- Ties the two side bars of a heater's carriage together and takes the knock at the end of travel. One part must suit both carriages.
- Datum: the side bars' underside, midway between them. They are 50 wide, centred at ±130, each with two M6 screws 16 either side of its centre line.
- A striker block hangs below, with M6 threads 11 either side of the screws' line. It sits 10 in front of the middle on one carriage and 38 on the other.
- End buffers hit the striker 39 below the datum with up to 300 N.
- A movable stop on the rear shaft can also be met. Its top is 6 below the datum.
- Room: the shafts' tops are 13 below the datum, the heater's floor is 12 above it, and ball blocks begin 22 from the screws' line.
- 120 a year, indoors.

Flat bar of 40 x 10 in 6061 fits the space and needs only sawing, drilling and tapping. At 10 thick it clears the shafts by 3 mm and gives the M6 screws ten turns. At 40 wide it stays 2 mm off the ball blocks. It is 310 long and ends flush with the side bars.

A knock of 300 N bends it in its wide plane. With the striker 10 off the middle of a 260 span, the moment is 300 x 120 x 140 / 260 = 19.4 N·m. The section there, less two 6.6 holes, has 1840 mm³, so the stress is about 10.5 MPa.

The buffer hits 34 mm below the bar's middle and also twists it, by 10 N·m. At the joint with the side bars, 39 mm above the hit, the moment is 11.7 N·m. The nearer end takes up to 65 % and pries over its 20 mm half width: 380 N, shared by two screws.

Two pairs of striker holes, 28 apart, let one drilling jig serve both carriages.

The part in OpenSCAD (millimetres):

```openscad
// Cross bar.

$fn = 96;

CLEAR_6 = 6.6;
RAIL_Y = 130;
BAR_W = 50;
FURNACE_STRIKER_Y = -10;
PREHEATER_STRIKER_Y = -38;
// the cross bar ties both carriage bars and takes the knock of the stops
YOKE_W = 40;
YOKE_T = 10;
YOKE_SCREW = 16;
STRIKER_SCREW = 11;
eps = 0.01;

YOKE_THREADS = [for (rail = [-RAIL_Y, RAIL_Y], y = [-YOKE_SCREW, YOKE_SCREW]) [0, rail + y]];
// one cross bar serves both carriages
STRIKER_SCREWS = [for (y = [FURNACE_STRIKER_Y, PREHEATER_STRIKER_Y], x = [-STRIKER_SCREW, STRIKER_SCREW]) [x, y]];

// Rectangular pad between two heights.
module slab(size, start, end) {
    translate([-size[0] / 2, -size[1] / 2, start])
        cube([size[0], size[1], end - start]);
}

// Through holes between two heights, at each of the places.
module holes(d, start, end, at) {
    for (p = at)
        translate([p[0], p[1], start - eps])
            cylinder(d = d, h = end - start + 2 * eps);
}

difference() {
    slab([YOKE_W, 2 * RAIL_Y + BAR_W], -YOKE_T, 0);
    holes(6, -YOKE_T, 0, YOKE_THREADS);
    holes(CLEAR_6, -YOKE_T, 0, STRIKER_SCREWS);
}
```
